- Joins three blades to the shaft of a small underwater thruster.
- Datum: the face of the drive dog on which the hub rests; heights run away from the hull.
- Shaft: 5.97 mm, through the hub, with an M6 thread at its end. The locknut needs the space above 27.5 mm.
- Drive dog: 12 mm across, with a tang 3.9 mm wide and 3 mm high right across the shaft.
- Blades: 1.5 mm stainless sheet, 120° apart, centred at 13.5 mm. Their roots are cut to a 20 mm cylinder, and each climbs about 26 mm along the axis. They are welded on.
- Torque 1.35 N m, 2.5 at peak; 50 N along the shaft, either way; 1,000 rpm.
- Sea water; ten hubs a year.

The blade roots fix the diameter at 20 mm and ask for 26 mm of length; the locknut allows 27.5. The hub is 27 mm long.

316 welds well to the stainless blades and stands sea water. The hub is turned from bar, and its 6 mm bore is reamed after welding, since the welds' shrinkage would pull a finished bore out of round.

A slot across the lower face, 4 mm wide and 3.5 mm deep, takes the dog's tang. The extra depth makes the hub rest on the dog's face and not on the tang. At peak torque each side of the tang pushes with 2,500 / (2 × 4.5) = 280 N on about 9 mm², or 31 MPa, so the nut only has to hold the hub down.

The part in CadQuery (millimetres):

```python
"""Propeller hub."""

import cadquery as cq

LEAD_IN = 0.3
STEM_D = 6
HUB_D, HUB_L, HUB_SLOT_W, HUB_SLOT_H = 20, 27, 4, 3.5


def tube(bore, d, length, edge=LEAD_IN):
    """Ring with all four edges chamfered."""
    return (
        cq.Workplane("XY")
        .circle(d / 2)
        .circle(bore / 2)
        .extrude(length)
        .edges("%CIRCLE")
        .chamfer(edge)
    )


slot = cq.Workplane("XY").box(HUB_D, HUB_SLOT_W, HUB_SLOT_H, centered=(True, True, False))
hub = tube(STEM_D, HUB_D, HUB_L).cut(slot)

result = hub
```
